In a wind turbine alternator, a resin winding disc stands still on a steel hub. This part keeps the disc against the hub's flange, 104 mm across, on its far side.

Take the shaft axis and the disc's free face as datums. The hub's 70 mm barrel stands 8.5 mm out of that face. Six steel bushes, 10 mm outside and 5.5 mm inside, end flush with it at radius 44 mm, 60° apart. They carry the braking torque. Through each, an M5 cap screw pulls on the flange with about 4 kN. Its head is 5 mm high, its washer 8.8 mm across and 1.6 mm thick. Midway between two bushes, a lead notch in the disc reaches radius 50.8 mm.

The housing turns 13 mm above the disc face, and lower outside radius 55 mm. The air inside can be damp. We need 600 a year.

The bushes take the torque and most of the screws' pull, so this part only keeps the disc on its flange. A flat ring does that. Laser cutting needs no tool at 600 a year, and tumbling takes off burrs that would mark the disc. Aluminium 5052 stands the damp air without plating.

Height sets the thickness. Of the 13 mm below the housing, screw head and washer take 6.6 mm. A 5 mm ring leaves 1.4 mm of running clearance; 6 mm would leave only 0.4 mm.

The 52 mm outside radius matches the flange, and reaches 1.2 mm past the lead notch.

The 70.7 mm bore clears the barrel by 0.35 mm a side. The 5.8 mm holes leave 0.4 mm round each screw, so all six find their bushes. Inside its rounded edges, each washer presses 4,000 N on 26 mm², 154 MPa, below the alloy's yield of roughly 190 MPa.

The part in CadQuery (millimetres):

```python
"""Clamp ring."""

import cadquery as cq

M5_CLEAR = 5.8
BARREL_R = 35
FLANGE_R = 52
DISC_PLAY = 0.35
CLAMP_T = 5
CLAMP_SCREWS = 6
CLAMP_SCREW_R = 44

result = (
    cq.Workplane("XY")
    .circle(FLANGE_R)
    .circle(BARREL_R + DISC_PLAY)
    .extrude(CLAMP_T)
    .cut(
        cq.Workplane("XY")
        .polarArray(CLAMP_SCREW_R, 180 / CLAMP_SCREWS, 360, CLAMP_SCREWS)
        .circle(M5_CLEAR / 2)
        .extrude(CLAMP_T)
    )
)
```
